Three motor leads, each 4.6 mm thick and 5.6 mm apart in a row, drop through the roof of a drone's sealed controller housing. The opening is a slot of 20 x 8.6 mm with 4 mm corners, 5 mm deep, and its walls close in by 5 degrees a side toward the inside. The motor's base is screwed down on the roof and laps about 2 mm over the slot's inner edge; the leads come through an opening in it. Water from rain and hosing collects under the motor, so the slot has to be closed round the leads without glue, in each of 40,000 housings a year.

A plug that wedges itself in the slot needs no glue and no fastener of its own, because the edge of the motor's base laps over it and keeps it from rising. I mould it in EPDM, which seals by being squeezed.

It has the slot's own 5 degree taper and 5 mm depth, but is 0.5 mm larger in length and width. Pressing it flush squeezes it by 0.25 mm on its sides and ends, and that also closes the bores on the leads. At the middle of each corner the squeeze is only 0.15 mm, because the plug's corners are drawn with a radius of 4.5 mm; 4.25 mm would give 0.25 mm all round.

The three bores are 4.6 mm, the size of the leads. That leaves 1 mm of rubber between neighbours and at least 1.8 mm to the outside. The taper lets the plug leave its mould and guides it into the slot.

The part in build123d (millimetres):

```python
"""Phase grommet. A tapered plug round the three motor leads; the motor's base keeps it down in the roof."""

import math
from build123d import *

PHASE_PITCH = 5.6
PHASE_D = 4.6
PHASE_SLOT = (8.6, 20, 4)
PHASE_PLUG_H = 5
CUT = Mode.SUBTRACT
ASIDE = Mode.PRIVATE


def disc(d, *places):
    with BuildSketch(mode=ASIDE) as sketch:
        with Locations(*places or [(0, 0)]):
            Circle(d / 2)
    return sketch.sketch


def oblong(length, width, r=0, *places):
    with BuildSketch(mode=ASIDE) as sketch:
        with Locations(*places or [(0, 0)]):
            RectangleRounded(length, width, r) if r else Rectangle(length, width)
    return sketch.sketch


def pad(sketch, z0, z1, draft=0, blend=0, on=Location(), within=None, mode=Mode.ADD):
    """Extrudes a sketch from z0 to z1, narrowing by the draft; blend rounds the far edges."""
    height, solids = abs(z1 - z0), []
    for face in sketch.faces():
        if draft:
            top = Pos(0, 0, height) * face.outer_wire().offset_2d(-height * math.tan(math.radians(draft)), Kind.INTERSECTION)
            prism = Solid.make_loft([face.outer_wire(), top], ruled=True)
        else:
            prism = extrude(face, height, dir=(0, 0, 1), mode=ASIDE).solid()
        solids.append(prism.fillet(blend, prism.edges().group_by(Axis.Z)[-1]) if blend else prism)
    solids = [on * Pos(0, 0, z0) * (s if z1 > z0 else s.mirror(Plane.XY)) for s in solids]
    add([piece for s in solids for piece in (s & within).solids()] if within else solids, mode=mode)


with BuildPart() as plug:
    pad(oblong(*(size + 0.5 for size in PHASE_SLOT)), 0, -PHASE_PLUG_H, 5)
    pad(disc(PHASE_D, *[(0, k * PHASE_PITCH) for k in (-1, 0, 1)]), 0, -PHASE_PLUG_H, mode=CUT)

result = plug.part
```
